Housing of a hand-held repeating pipette. Heights are from its sole, plan sizes from the syringe's axis; the syringe enters from the front.

- Syringe flange: 24 mm across, 4.2 high, underside at 3.8. Barrels reach 19.6 mm. A leaf spring above it needs a roof at 9.6, falling to 8.55 at the back, and a catch for an ear on each side.
- A carriage slides 50 mm inside. Its rack, 12 mm wide over its wings, is pressed forward by 7 N onto a plane 14.4 in front, by a sprung drag shoe, 6 mm across, that slides on the wall behind between 35.5 and 85.5.
- A finger slider's 8.3 mm tongue stops at 91.5; the slider's inner parts need a clear way up to 150.4. An 8 mm lever sticks out in front, up to 66.
- A dial sits at 162.4; its 21.6 mm sleeve needs steadying at 90.5 to 105. It clicks over a 3 mm ball, 15.2 behind, on a 2.8 mm spring that stands at 156.6.
- A cap takes two 2.2 mm screws, 18.9 behind and 3.2 to either side. Its two 1.5 mm pegs, 2.4 long, press in 11.1 in front and 14.6 to either side.
- A glued volume chart, 34.5 high from 15 up, wraps 192° round the back.
- The thumb presses with 30 N against the fingers.
- Wiped with 70 % alcohol; 20,000 a year.

One hollow piece should guide everything, so that the dial, rack and syringe share a datum. At 20,000 a year that is an injection moulding, in ABS for a light, stiff shell.

A long core forms the bore. Its 0.5° of draft lets the wall grow from 2 mm at the top to about 3.2 mm at the foot. The rack can't run on a drafted wall, so two narrow rails without draft carry its wings. Three low ribs end as the sleeve's bearing, with about 0.1 mm of gap; the back one is also a track.

The foot's groove is 24.4 mm wide over a ledge with a 20.2 mm opening, which passes the largest barrel and still supports the flange. Windows in the sides catch the spring's ears. Both front slots are 8.5 mm wide, and the upper one's lower end is the slider's stop.

The head flares into a hook that reaches 29.5 mm behind the axis, 16 mm past the grip, so the fingers can hold against the thumb. Sixteen grooves roughen the grip.

The model, in CadQuery:

```python
"""Body."""

from math import atan2, cos, degrees, radians, sin, sqrt, tan
import cadquery as cq

DRAFT = 0.6
BORE_DRAFT = 0.5  # on the body's long core and the dial's sleeve
BODY_Z = 107
DECK_Z = 269.4
GRIP_R, FRONT, CORNER_R, FLANK = 13.6, -17.5, 3.5, 14
WALL = 2  # at the top of the bore
FOOT_R, FOOT_H, FOOT_FRONT = 15.7, 13.5, -7.4
LEDGE_H, LEDGE_BACK, LEDGE_FRONT, GROOVE_TOP = 3.8, 10.5, -6.2, 9.6
LEDGE_R = 10.1  # passes the 19.6 barrel of a 12.5 mL syringe, the largest that takes no adapter
ROOF = 8.55  # at its back the groove is lower, and stops the flange spring short of yielding
SIDE_WINDOW, BACK_WINDOW, BACK_POST = (-5.5, 2.6), 6.4, 9
OPENING_LOW, OPENING_HIGH = 31.5, 37.5
SLOT_W, LOWER_SLOT_TOP, SLOT_BOTTOM, SLOT_TOP, EDGE_R = 8.5, 72, 91.5, 151, 0.5
GRIP_GROOVES, GROOVE_PITCH, FIRST_GROOVE, GROOVE_ARC = 16, 6.1, 56.5, 216
CHART_Z = 15
CHART_H = 34.5
CHART_ARC = 192
CHART_R = 13.3
FLARE_Z, RIM_Z, RIM_H = 149, 160.3, 3
RIM_R, RIM_Y, HOOK_R, HOOK_Y = 21, -1.3, 13, 16.5
DECK = DECK_Z - BODY_Z
MOUTH = (14.8, -16.8, 7)  # radius, front and corner of the opening under the dial
CAP_SCREWS, BOSS_R, BOSS_H = [(-3.2, 18.9), (3.2, 18.9)], 2.4, 3.3
CAP_PEGS, PEG_R, PEG_L, PEG_PRESS = [(-14.6, -11.1), (14.6, -11.1)], 0.75, 2.4, 0.03
RAIL_Y, RAIL_TOP, RAIL_LAND = -14.4, 115, 0.5
JOURNAL_R, JOURNAL_TOP = 11.03, 105
CAP_R = 19.2
CAP_TAIL_R = 16
CAP_TAIL_Y = 9
DETENT_R, DETENT_DEPTH, DETENT_FLANK = 15.2, 1, 55
RACK_FRONT = -15.1
FLANGE_R = 12
DISH = 0.35
LEAF_TIP = (-7, 1.28)
LEAF_BELLY = (4.5, -DISH)
LEAF_SLOPE = degrees(atan2(LEAF_TIP[1] - LEAF_BELLY[1], LEAF_BELLY[0] - LEAF_TIP[0]))
EAR_AT = -6.1
EAR_W = 2.8
EAR_L = 3.8
SMALL_SPRING = dict(wire=0.3, outer=2.8, active_coils=4, free_length=5.9, fitted_length=3.9)
BALL_R, POCKET_R, PILOT_R, SCREW_L = 1.5, 1.6, 0.9, 8
BALL_SEAT = sqrt(BALL_R**2 - (SMALL_SPRING["outer"] / 2 - SMALL_SPRING["wire"]) ** 2) + SMALL_SPRING["fitted_length"]
DETENT_BALL_Z = DECK_Z + DETENT_DEPTH - BALL_R / sin(radians(DETENT_FLANK))


def lean(height, angle=DRAFT):
    return height * tan(radians(angle))


def around(radius, azimuth):
    """A point in plan; the azimuth runs from the front by way of the right side."""
    return cq.Vector(radius * sin(radians(azimuth)), -radius * cos(radians(azimuth)))


def turned(points, arc):
    """The outline (r, z) revolved about z, through an arc whose middle lies at the back."""
    start = radians(90 - arc / 2)
    plane = cq.Plane(origin=(0, 0, 0), xDir=(cos(start), sin(start), 0), normal=(sin(start), -cos(start), 0))
    return cq.Workplane(plane).polyline(points).close().revolve(arc, (0, 0, 0), (0, 1, 0))


def prism(workplane, points, amount, both=False):
    return workplane.polyline(points).close().extrude(amount, both=both)


def drafted(workplane, u0, u1, v0, v1, amount):
    """A block that starts as this rectangle and widens by the draft."""
    width, height, growth = u1 - u0, v1 - v0, 2 * lean(abs(amount))
    return (
        workplane.center((u0 + u1) / 2, (v0 + v1) / 2)
        .rect(width, height)
        .workplane(offset=amount)
        .rect(width + growth, height + growth)
        .loft(ruled=True)
    )


def cones(points, top, lower_radius, upper_radius, height):
    """Upright cones at these points, which hang down from the level of their top."""
    cone = cq.Solid.makeCone(lower_radius, upper_radius, height)
    return cq.Workplane("XY", origin=(0, 0, top - height)).pushPoints(points).eachpoint(lambda loc: cone.moved(loc))


def grip_points(radius=GRIP_R, front=FRONT, corner=CORNER_R):
    """The right half of the grip's section: flat front, corner, flank and round back."""
    turn, slant = 90 - FLANK, radians(FLANK)
    centre = cq.Vector((radius - corner + (front + corner) * sin(slant)) / cos(slant), front + corner)
    nose = [centre + around(corner, a) for a in (0, turn / 2, turn)]
    back = [around(radius, a) for a in (turn, 105, 135, 180)]
    return [cq.Vector(0, front), *nose, (nose[-1] + back[0]) * 0.5, *back]


def egg_points(radius, y, tail, tail_y):
    """The right half of an egg: a circle at the front and a smaller one at the back, joined by an arc."""
    side = ((tail_y - y) ** 2 + radius**2 - tail**2) / (2 * (radius - tail))
    sweep = degrees(atan2(tail_y - y, side - radius))
    front = [cq.Vector(0, y) + around(radius, a) for a in (0, 20, 35, 50, 70, 90)]
    flank = [cq.Vector(radius - side, y) + around(side, 90 + a) for a in (sweep / 2, sweep)]
    return [*front, *flank, cq.Vector(0, tail_y + tail)]


def section(half, z):
    """A wire at z, made of arcs and lines through a half outline and its mirror image."""
    ring = [cq.Vector(p.x, p.y, z) for p in half[1:]] + [cq.Vector(-p.x, p.y, z) for p in half[-2::-1]]
    runs = [(ring[k], ring[k + 1], ring[(k + 2) % len(ring)]) for k in range(0, len(ring), 2)]
    return cq.Wire.assembleEdges(
        [
            cq.Edge.makeLine(a, c) if (a + c - b * 2).Length < 1e-6 else cq.Edge.makeThreePointArc(a, b, c)
            for a, b, c in runs
        ]
    )


def raised(wire, height):
    return cq.Workplane("XY").newObject([wire]).toPending().extrude(height)


def lofted(wires):
    return cq.Workplane("XY").newObject(wires).toPending().loft()


def cap_outline(inset, z=0):
    return section(egg_points(CAP_R - inset, 0, CAP_TAIL_R - inset, CAP_TAIL_Y), z)


def u_shape(radius, front, z0, z1, splay):
    """Round at the back and open toward the front, where its sides splay by that angle."""
    touch = around(radius, 90 + splay)
    mouth = touch.x + lean(touch.y - front, splay)
    return (
        cq.Workplane("XY", origin=(0, 0, z0))
        .moveTo(touch.x, touch.y)
        .threePointArc((0, radius), (-touch.x, touch.y))
        .lineTo(-mouth, front)
        .lineTo(mouth, front)
        .close()
        .extrude(z1 - z0)
    )


def body_bore():
    radius, front, corner = GRIP_R - WALL, FRONT + WALL, CORNER_R - WALL
    inset = lean(SLOT_TOP + 1 - ROOF, BORE_DRAFT)
    top = section(grip_points(radius, front, corner), SLOT_TOP + 1)
    bottom = section(grip_points(radius - inset, front + inset, corner - inset), ROOF)
    return lofted([bottom, top]).union(lofted([top, section(grip_points(*MOUTH), DECK)]))


def body_opening():
    """The side view of the opening through which the syringe goes in."""
    return [(FOOT_FRONT, -1), (FOOT_FRONT, OPENING_LOW), (FRONT + 3, OPENING_HIGH - 1), (FRONT - 1, OPENING_HIGH + 0.3), (FRONT - 1, -1)]


def body_slot(low, high):
    return cq.Workplane("XZ", origin=(0, FRONT + 4, (low + high) / 2)).rect(SLOT_W, high - low).extrude(6)


def flange_groove(floor):
    knee, back = LEAF_BELLY[0] + 1.5, FOOT_R + 1
    side = [(FOOT_FRONT - 1, floor), (back, floor), (back, ROOF), (knee, ROOF), (-1.5, GROOVE_TOP), (FOOT_FRONT - 1, GROOVE_TOP)]
    return u_shape(FLANGE_R + 0.2, FOOT_FRONT - 1, floor, GROOVE_TOP, 3).intersect(prism(cq.Workplane("YZ"), side, back, both=True))


grip, rim = grip_points(), egg_points(RIM_R, RIM_Y, HOOK_R, HOOK_Y)
flare = [((1 - cos(radians(a))) / (1 - cos(radians(75))), sin(radians(a)) / sin(radians(75))) for a in range(0, 76, 15)]

foot = u_shape(FOOT_R, FOOT_FRONT, 0, FOOT_H, -4)
foot = foot.faces(">Z").edges("not <Y").fillet(1.8)
foot = foot.faces("<Z").edges("not <Y").fillet(0.8)
foot = foot.faces("<Y").edges().fillet(0.6)

# Head: the grip flares out into the rim and the finger hook
body = raised(section(rim, RIM_Z), RIM_H).faces(">Z").edges().fillet(0.8)
body = body.union(
    lofted([section([g + (r - g) * out for g, r in zip(grip, rim)], FLARE_Z + (RIM_Z - FLARE_Z) * up) for out, up in flare])
)
body = body.union(raised(section(grip, GROOVE_TOP), FLARE_Z - GROOVE_TOP))
body = body.union(foot)
body = body.cut(raised(cap_outline(-0.15, DECK), 2))
body = body.cut(body_bore())

# Coring of the hook, screw bosses and the detent's pocket
body = body.cut(turned([(16.55, DECK + 1), (16.6, DECK - 2.8), (21.1, DECK - 1.8), (21.15, DECK + 1)], 84))
body = body.union(cones(CAP_SCREWS, DECK, BOSS_R + 0.25, BOSS_R + 0.2, 3))
body = body.union(cones(CAP_SCREWS, DECK + BOSS_H, BOSS_R + 0.05, BOSS_R, BOSS_H))
body = body.cut(cones(CAP_SCREWS, DECK + BOSS_H, PILOT_R - 0.1, PILOT_R + 0.05, SCREW_L - 0.9))
body = body.union(drafted(cq.Workplane("XY", origin=(0, 0, DECK)), -2.6, 2.6, DETENT_R - 2.6, DETENT_R - 0.6, -8.5))
body = body.union(cones([(0, DETENT_R)], DECK, 2.6, 2.55, 4))
pocket = cones([(0, DETENT_R)], DECK, POCKET_R - 0.1, POCKET_R, DECK_Z - DETENT_BALL_Z + BALL_SEAT)
body = body.cut(pocket.rotate((0, DETENT_R, 0), (0, DETENT_R, 1), -90))
gate = cq.Workplane("XY", origin=(0, CAP_TAIL_Y + CAP_TAIL_R, DECK)).box(3.6, 1.6, 2, centered=(True, True, False))
body = body.cut(gate)  # relief for the cap's gate

# Hexagonal sockets, whose flats grip the cap's pegs
body = body.cut(
    cq.Workplane("XY", origin=(0, 0, DECK))
    .pushPoints(CAP_PEGS)
    .polygon(6, 2 * (PEG_R - PEG_PRESS) / cos(radians(30)))
    .extrude(-PEG_L - 0.2)
)

# Two rails with narrow, undrafted lands, draw-polished in the core; the drag spring holds the rack's wings on them without play
inner, outer = SLOT_W / 2, SLOT_W / 2 + RAIL_LAND
rail = prism(
    cq.Workplane("XZ", origin=(0, RAIL_Y, 0)),
    [(inner, OPENING_LOW), (outer + lean(RAIL_TOP - OPENING_LOW), OPENING_LOW), (outer, RAIL_TOP), (inner, RAIL_TOP)],
    2,
)
body = body.union(rail).union(rail.mirror("YZ"))

# Three low ribs end as the bearing of the dial's sleeve, at its lower end; the back one is the drag shoe's track
rib = drafted(cq.Workplane("XY", origin=(0, 0, JOURNAL_TOP)), -0.6, 0.6, -JOURNAL_R - 1.2, -JOURNAL_R, ROOF - JOURNAL_TOP)
for angle in (60, 180, 300):
    body = body.union(rib.rotate((0, 0, 0), (0, 0, 1), angle))

# The rack's channel in the bridge between the slots
body = body.cut(
    drafted(
        cq.Workplane("XY", origin=(0, 0, LOWER_SLOT_TOP)),
        -SLOT_W / 2, SLOT_W / 2, RACK_FRONT - 0.15, RAIL_Y + 1,
        SLOT_BOTTOM - LOWER_SLOT_TOP,
    )
)

# Front: the opening for the syringe and the two slots
body = body.cut(prism(cq.Workplane("YZ"), body_opening(), FOOT_R + 1, both=True))
body = body.cut(body_slot(OPENING_LOW, LOWER_SLOT_TOP)).cut(body_slot(SLOT_BOTTOM, SLOT_TOP))
skin = section(grip, 0)


def outer_edge(edge):
    """Whether the edge bounds the opening or a slot on the outside of the grip."""
    middle = edge.Center()
    return (
        FOOT_H + 1 < middle.z < FLARE_Z - 1
        and (middle.z < OPENING_HIGH or abs(middle.x) < SLOT_W / 2 + 0.1)
        and all(skin.distance(cq.Vertex.makeVertex(p.x, p.y, 0)) < 0.1 for p in (edge.startPoint(), edge.endPoint()))
    )


body = body.edges().filter(outer_edge).fillet(EDGE_R)

# Foot: a groove over a ledge takes the 24 mm flange of a dispenser tip
body = body.cut(flange_groove(LEDGE_H))
body = body.cut(u_shape(LEDGE_R, FRONT, -1, LEDGE_H, 1).translate((0, LEDGE_BACK - LEDGE_R, 0)))
mouth = [(FOOT_FRONT - 1, -1), (LEDGE_FRONT, -1), (LEDGE_FRONT, LEDGE_H - 0.7), (LEDGE_FRONT + 1.5, LEDGE_H), (FOOT_FRONT - 1, LEDGE_H)]
body = body.cut(prism(cq.Workplane("YZ"), mouth, 15, both=True).intersect(flange_groove(-1)))
catch, low, high = LEAF_BELLY[0] + EAR_AT - EAR_W / 2 - lean(EAR_L, LEAF_SLOPE), LEDGE_H + 0.15, GROOVE_TOP - 0.15
plan = [(FLANGE_R - 0.2, catch), (FLANGE_R + 1.4, catch), (FOOT_R, SIDE_WINDOW[0]), (FOOT_R, SIDE_WINDOW[1]), (FLANGE_R - 0.2, SIDE_WINDOW[1] - 0.2)]
windows = [
    prism(cq.Workplane("XY", origin=(0, 0, low)), plan, high - low),
    drafted(cq.Workplane("YZ", origin=(BACK_POST / 2, 0, 0)), BACK_WINDOW, FOOT_R + 1, low, high, FOOT_R),
]
for window in windows:
    body = body.cut(window).cut(window.mirror("YZ"))

# Back: grip grooves and the chart's recess
groove = turned([(GRIP_R - 0.7, -0.25), (GRIP_R + 0.5, -0.85), (GRIP_R + 0.5, 0.85), (GRIP_R - 0.7, 0.25)], GROOVE_ARC)
for k in range(GRIP_GROOVES):
    body = body.cut(groove.translate((0, 0, FIRST_GROOVE + k * GROOVE_PITCH)))
low, high = CHART_Z - 0.2, CHART_Z + CHART_H + 0.2
body = body.cut(turned([(CHART_R, low), (GRIP_R + 0.1, low - 0.2), (GRIP_R + 0.1, high + 0.2), (CHART_R, high)], CHART_ARC + 3))

result = body
```
